Between a worm gearbox and the gearmotor that turns it we need one piece that carries the motor and shuts in the worm's bearing. Measure from the gearbox's outer face, positive toward the motor.

- Gearbox: a 35 mm bore, with four M5 threads at 52 × 36 mm round it.
- Bearing: its outer ring, 35 mm across, ends with its shim, which has a 30 mm bore, at −12.5. Touch only the outer 3 mm of it. It pushes with up to 4.7 kN.
- Worm: its 16 mm end turns inside, up to −2.
- Motor: face at +5, pilot 20 × 2 mm, four M3 threads 7 mm deep on 26 mm, peak torque 14 N m.
- Arm tube, at two gearboxes of three: its flange, 62 × 46 mm, clamps your piece to the gearbox with the same M5 screws. It has a 44 mm socket, 3 mm deep, to be centred.

180 a year.

Bearing, motor and tube must share one axis, so this is a turned piece with all its diameters about that axis. I use 6061-T6.

A nose of 34.95 mm enters the gearbox's bore and reaches to −12.5. Its end is relieved by 1 mm inside 29 mm, so only a rim meets the bearing's outer ring. After its chamfer and the motor screws' counterbores the rim meets the shim, outside the shim's 30 mm bore, on about 185 mm², so 4.7 kN presses it with 25 MPa. A 3 mm flange, 62 × 46 mm, is clamped under the tube's flange, where there is one, and passes that thrust to the four M5 screws. Beyond it a 43.9 mm spigot, 2 mm high, centres the tube.

The motor sits in a 20 mm recess, 2.5 mm deep. Its M3 screws come from the nose side, in counterbores that leave 6 mm of metal, so 12 mm screws reach 6 mm into the motor. At 14 N m each takes 14 / (4 × 0.013) = 270 N. A 17 mm bore clears the worm's end.

The part in build123d (millimetres):

```python
"""Joint motor plug."""

import math
from types import SimpleNamespace as Sizes
from build123d import *

CLEAR = {2: 2.4, 2.5: 2.9, 3: 3.4, 4: 4.5, 5: 5.5, 6: 6.6}  # ISO 273, medium
CAP_HEAD = {2: (3.8, 1.5), 2.5: (4.5, 2), 3: (5.5, 2.5), 4: (7, 3), 5: (8.5, 4), 6: (10, 5)}  # ISO 4762: head, key
BEARINGS = {"6002": (15, 32, 9), "6004": (20, 42, 12), "6800": (10, 19, 5), "6806": (30, 42, 7), "6810": (50, 65, 7),
            "6901": (12, 24, 6), "7000": (10, 26, 8), "7003": (17, 35, 10)}  # ISO 15: bore, outside, width
LEAD_IN = 0.5  # chamfer at bores and shaft ends
SLIP = 0.05  # a pilot is so much under its bore
SPIGOT_PLAY = 0.1  # a spigot or hexagon is so much under its socket
SOCKET_CUT = 0.5  # bored out of the wall in each flange of the upper arm
SHIM = 0.5  # made up at assembly, in steps of 0.05, so that a pair of bearings has no end float
PUSH_PULL_SOCKET = (9, 10)  # size 1: across, deep
M8_SOCKET = (8, 7)  # IEC 61076-2-104: across, deep
LARGE = Sizes(name="Joint", box="Joint", way=1, module=2.5, teeth=31, centres=52, face=24, recess=(48, 5), hexagon=(30, -4, 8),
              nut=(25, 1.5, 38, 7), nut_slot=5, bore=14, floor=-15, out_z=17, tail="6004", out="6810", seal=(50, 58, 4), cord=2,
              r=53, mouth=53, half=23, room=88, boss=64, back=-30, front=30, end=32, round=5, corner=35, screw=4, screw_r=48, screw_step=67.5, peg=(48.8, -123),
              pilot=24, bolt=6, pcd=37, dowel=5, thrust="7003", thread=18, journal=30, neck=20.1, stub=16, tang=(6, 10),
              tube=50, wall=3, tube_wall=3 + SOCKET_CUT, seam=30, bevel=2.5, flange_t=12, flange_screw=5, flange_screws=(26, 18),
              motor=(42, 48, 62), motor_cap=(32, 24), socket=PUSH_PULL_SOCKET, motor_pilot=20, motor_pcd=26, motor_screw=3, motor_shaft=(12, 16), sensor=(44, 9), sensor_screw=3, sensor_r=26)
HEAVY = Sizes(**{**vars(LARGE), **dict(box="Shoulder", teeth=40, centres=63, r=64, mouth=64, room=109, screw_r=59, peg=None, thread=22, journal=41, neck=19.6)})
SMALL = Sizes(name="Wrist", box="Wrist", way=-1, module=1.6, teeth=30, centres=33, face=16, recess=(32, 3), hexagon=(19, -3, 4.5),
              nut=(15, 1, 25, 5), nut_slot=4, bore=8, floor=-11, out_z=10.5, tail="6901", out="6806", seal=(30, 37, 4), cord=1.5,
              r=36, mouth=40, half=17, room=57, boss=46, back=-21, front=22, end=23.5, round=4, corner=22, screw=3, screw_r=32, screw_step=64, peg=None,
              pilot=13, bolt=4, pcd=21, dowel=3, thrust="7000", thread=12, journal=20, neck=13.9, stub=9.5, tang=(3, 7),
              tube=36, wall=2, tube_wall=2, seam=24, bevel=1, flange_t=10, flange_screw=4, flange_screws=(20, 13),
              motor=(28, 36, 48), motor_cap=(22, 24), socket=M8_SOCKET, motor_pilot=13, motor_pcd=18, motor_screw=2.5, motor_shaft=(6, 14), sensor=(30, 7), sensor_screw=2.5, sensor_r=18.5)
PLUG_FLANGE = 3
PLUG_PILOT = 2
SOCKET_IN = 9
for g in (LARGE, HEAVY, SMALL):
    g.wheel_d = g.module * g.teeth
    g.wheel_out = g.wheel_d + 2.8 * g.module
    g.worm_d = 2 * g.centres - g.wheel_d
    g.worm_tip, g.worm_root = round(g.worm_d + 2 * g.module, 1), g.neck + 0.1
    g.lead = math.pi * g.module
    g.backlash = 0.08 * g.module
    g.flange_half = g.flange_screws[0] + g.round
    g.spigot_d = g.tube - 2 * g.wall - SPIGOT_PLAY
    g.tube_z = g.mouth + PLUG_FLANGE  # along the worm
    g.motor_z = g.tube_z + PLUG_PILOT
    g.socket_z = g.motor_z + sum(g.motor[1:]) + g.motor_cap[1] - SOCKET_IN
    g.shim_z = g.journal + BEARINGS[g.thrust][2]
    g.worm_end = g.motor_z - g.motor_shaft[1] + g.tang[1] - 1
    g.hub_z = g.recess[1] - g.face / 2  # where the nut clamps the wheel
    g.collar = BEARINGS[g.out][0] + 3  # it centres the wheel
    g.tail_end = g.back - g.sensor[1] - 1
TOP = (Align.CENTER, Align.CENTER, Align.MAX)


def polar(r, angle):
    return r * math.cos(math.radians(angle)), r * math.sin(math.radians(angle))


def circle_of(pcd, count, z=0, start=0):
    return [Pos(*polar(pcd / 2, start + 360 * k / count), z) for k in range(count)]


def spots(points, z=0):
    return [Pos(x, y, z) for x, y in points]


def flipped(places):
    return [place * Rot(180, 0, 0) for place in places]


def outline(points, plane=Plane.XY):
    """A polygon; a third number rounds that corner."""
    with BuildSketch(plane) as sketch:
        area = sum(p[0] * q[1] - q[0] * p[1] for p, q in zip(points, points[1:] + points[:1]))
        Polygon(*[p[:2] for p in (points if area > 0 else points[::-1])], align=None)
        for p in points:
            if len(p) == 3 and p[2]:
                fillet(sketch.vertices().sort_by_distance((p[0], p[1], 0))[0], p[2])
    return sketch.sketch


def panel(x, y, r=0, plane=Plane.XY):
    """A rectangle between two x and two y."""
    return outline([(x[0], y[0], r), (x[1], y[0], r), (x[1], y[1], r), (x[0], y[1], r)], plane)


def section(points):
    """Half the section of a turned piece, as (diameter, z); a third number chamfers that corner."""
    corners, out = [Vector(p[0] / 2, p[1]) for p in points], []
    for k, (p, here) in enumerate(zip(points, corners)):
        near = (corners[k - 1], corners[(k + 1) % len(corners)])
        out += [here + (q - here).normalized() * p[2] for q in near] if len(p) == 3 else [here]
    return outline([(v.X, v.Y) for v in out], Plane.XZ)


def drill(places, d, depth, lead_in=0):
    """Holes that go down from each place."""
    with Locations(*places):
        Cylinder(d / 2, depth, align=TOP, mode=Mode.SUBTRACT)
        if lead_in:
            Cone(d / 2, d / 2 + lead_in, lead_in, align=TOP, mode=Mode.SUBTRACT)


def counterbore(places, d, depth, sunk):
    drill(places, CLEAR[d], depth)
    drill(places, CAP_HEAD[d][0] + 0.5, sunk)


def flange_screws(g, z):
    """Round the worm's axis; they clamp a tube's flange and the motor's plug to the housing."""
    return spots([(x * g.flange_screws[0], y * g.flange_screws[1]) for x in (-1, 1) for y in (-1, 1)], z)


def flange_outline(g):
    return panel((-g.flange_half, g.flange_half), (-g.half, g.half), g.round)


MOTOR_GRIP = 6  # metal under the heads of a gearmotor's screws
g = LARGE

seat, pilot, bore = BEARINGS[g.thrust][1], g.spigot_d, g.stub + 1
nose, face = g.shim_z + SHIM - g.mouth, PLUG_FLANGE + PLUG_PILOT
with BuildPart() as plug:  # carries the motor, centres the tube and shuts the worm's bearings in; z = 0 lies on the housing
    extrude(flange_outline(g), PLUG_FLANGE)
    Hole(seat / 2 - 1)
    revolve(section([(seat - 6, nose), (seat - SLIP, nose, LEAD_IN), (seat - SLIP, 0), (pilot, 0), (pilot, face, LEAD_IN),
                     (g.motor_pilot, face, 0.3), (g.motor_pilot, face - 2.5), (bore, face - 2.5), (bore, nose + 1), (seat - 6, nose + 1)]))
    counterbore(flipped(circle_of(g.motor_pcd, 4, nose, 45)), g.motor_screw, face - nose, face - nose - MOTOR_GRIP)
    drill(flange_screws(g, PLUG_FLANGE), CLEAR[g.flange_screw], PLUG_FLANGE)

result = plug.part
```
